A bag gripper lifts each bag between two swinging combs. This part carries one comb's tines. Datum: the pivot axis and the comb's middle; heights are downward.

- Tines: six steel rods, 14 mm diameter, at 112 mm pitch. They stand upright from 192 mm down and are flush with this part's outer face, which lies 10 mm outside the pivot axis; below, they bend inward and reach 124 mm past the pivot.
- Hanger: lies on the outer face, 120 mm wide, down to 70 mm, with two M8 screws at ±42, 57 mm down.
- Two bearing housings at ±85 mm, 24 mm wide, reach 33 mm below the pivot.
- Cylinder ear: 12 mm thick, welded to the inner face at +84 mm, from 81 to 195 mm down.
- Load: 294 N on the six tines, at worst at their tips. In an emergency stop the bag turns the comb with 117 N m about the pivot. Light, since it swings in 0.3 s.
- Hands reach it. 240 a year.

Everything attaches to one flat plane, so this is an 8 mm S235 plate, laser-cut. A bar 546 mm long and 38 mm high carries the tines, and a 206 mm neck rises from it to the hanger.

The tines need long welds, so the four inner ones lie in slots 14.2 mm wide and 28 mm deep. The outer two lie against the bar's ends. All six can then be welded along both faces. The two outer tines on a side, whose tips are 130 mm from the plate's middle, twist the bar by 2 × 49 N × 130 mm = 13 N m, about 18 MPa in 38 × 8 mm. In an emergency stop their third of the 117 N m about the pivot is 39 N m; if it all comes at the tips, it twists the bar by 39 × 130 / 124 = 41 N m, about 58 MPa; S235 yields at about 135 MPa in shear.

The neck starts 43 mm below the pivot, 10 mm under the bearing housings. An opening of 110 × 104 mm saves 0.6 kg of swinging mass and leaves two 48 mm legs; the cylinder's ear stands on one of them. The M8 holes are tapped in the plate, so no nuts face the bag. The neck's corners have 16 mm radii, the opening's 46 mm and the slots' 2 mm, and open edges are broken by 0.5 mm.

The model, in CadQuery:

```python
"""Comb plate. Its origin is level with the pivot, and y points up, so heights below the pivot are negative. The tines lie in its slots and against its ends, flush outside, and are welded along both faces."""

import cadquery as cq


def grid(xs, ys):
    return [(x, y) for x in xs for y in ys]


def pair(half, middle=0.0):
    return (middle - half, middle + half)


PLATE_BREAK = 0.5
COMB_T = 8
COMB_BOLTS = grid(pair(42), (-57,))
NECK_W, NECK_TOP, BAR_L, BAR_TOP, BAR_LOW, EYE_V, EYE_W, EYE_H = 206, -43, 546, -182, -220, -126, 110, 104
TINES = 6
TINE_PITCH = 112
TINE_D = 14
TINE_TIP = 2
TINE_LAP = 28
TINE_Y, BAR_SPARES, BAR_SPARE_D = [(k - (TINES - 1) / 2) * TINE_PITCH for k in range(TINES)], grid(pair(2 * TINE_PITCH), (-196,)), 6

eye = (
    cq.Workplane("XY")
    .center(0, EYE_V)
    .rect(EYE_W, EYE_H)
    .extrude(COMB_T)
    .edges("|Z")
    .fillet(46)
)

slots = (
    cq.Workplane("XY")
    .pushPoints(grid(TINE_Y[1:-1], (BAR_LOW,)))
    .rect(TINE_D + 0.2, 2 * TINE_LAP)
    .extrude(COMB_T)
    .edges("|Z")
    .fillet(TINE_TIP)
)

# The slots are cut after the edges are broken, so their own edges stay sharp for the welds.
comb = (
    cq.Workplane("XY")
    .polyline([
        (-BAR_L / 2, BAR_LOW),
        (BAR_L / 2, BAR_LOW),
        (BAR_L / 2, BAR_TOP),
        (NECK_W / 2, BAR_TOP),
        (NECK_W / 2, NECK_TOP),
        (-NECK_W / 2, NECK_TOP),
        (-NECK_W / 2, BAR_TOP),
        (-BAR_L / 2, BAR_TOP),
    ])
    .close()
    .extrude(COMB_T)
    .edges("|Z")
    .filter(lambda e: abs(e.Center().x) < BAR_L / 2 - 1)
    .fillet(16)
    .edges("|Z")
    .filter(lambda e: abs(e.Center().x) > BAR_L / 2 - 1 and e.Center().y > BAR_LOW + 1)
    .fillet(8)
    .cut(eye)
    .faces("|Z")
    .edges()
    .chamfer(PLATE_BREAK)
    .cut(slots)
)

bolt_holes = cq.Workplane("XY").pushPoints(COMB_BOLTS).circle(8 / 2).extrude(COMB_T)
spare_holes = cq.Workplane("XY").pushPoints(BAR_SPARES).circle(BAR_SPARE_D / 2).extrude(COMB_T)

result = comb.cut(bolt_holes).cut(spare_holes)
```
